Four of these carry a harvesting robot along greenhouse heating pipes of 25 to 38 mm outside diameter, and over concrete between the rows. The wheel sits on an aluminium hub. From the face of the hub's 56 mm flange, a 24.9 mm spigot stands out 39 mm, and the flange has four M5 threads on a 42 mm circle. On uneven pipes one wheel can carry half the loaded robot, about 440 N, and if its partner slips it takes the whole drive torque of 12 N m. It runs slowly, at up to 100 mm/s on the pipes, in warm, wet air. The yearly need is 120.

I want one wheel for pipe and floor, so it is a spool: 180 mm across, 54 wide, with a groove of 20 mm radius that takes the largest pipe. The flanges roll on concrete. Acetal does not rust or swell much in wet air, and 120 a year are turned from bar without a mould.

Both faces are dished 7 mm, which leaves a 40 mm web on the 39 mm spigot. Acetal creeps under a screw's preload, so the four holes are 7.95 mm, a press fit for 8 mm steel sleeves that the screws clamp on the hub. At 12 N m each sleeve pushes with 12 / 0.021 / 4 = 143 N, only 0.45 MPa on the plastic.

Six 25 mm holes lighten the web and stay 9.5 mm from the groove's bottom. Sixty notches, 1.2 mm deep, give the flanges grip on a wet floor.

The model, in CadQuery:

```python
"""Wheel."""

import cadquery as cq

WHEEL_D = 180
WHEEL_WIDTH = 54
GROOVE_R = 20
WHEEL_DISH, WHEEL_DISH_R, WHEEL_BORE = 7, 78, 25
TREAD_NOTCHES, NOTCH_D, NOTCH_DEPTH = 60, 5, 1.2
SLEEVE_D = 8
SLEEVE_GRIP = 0.05


def drill(count, circle_d, d, start=0):
    """Cutters for a circle of holes through the whole width."""
    return (
        cq.Workplane("XY")
        .polarArray(circle_d / 2, start, 360, count)
        .circle(d / 2)
        .extrude(WHEEL_WIDTH)
    )


r, w = WHEEL_D / 2, WHEEL_WIDTH
half = [
    (WHEEL_BORE / 2, WHEEL_DISH + 0.5),
    (WHEEL_BORE / 2 + 0.5, WHEEL_DISH),
    (WHEEL_DISH_R, WHEEL_DISH),
    (WHEEL_DISH_R + 2, 0),
    (r - 1, 0),
    (r, 1),
]

result = (
    cq.Workplane("XZ")
    .polyline(half)
    .lineTo(r, w / 2 - GROOVE_R)
    .threePointArc((r - GROOVE_R, w / 2), (r, w / 2 + GROOVE_R))
    .polyline([(x, w - z) for x, z in half[::-1]], includeCurrent=True)
    .close()
    .revolve(360, (0, 0, 0), (0, 1, 0))
    .cut(drill(6, 96, 25))
    .cut(drill(4, 42, SLEEVE_D - SLEEVE_GRIP, 45))
    .cut(drill(TREAD_NOTCHES, WHEEL_D + NOTCH_D - 2 * NOTCH_DEPTH, NOTCH_D, 180 / TREAD_NOTCHES))
)
```
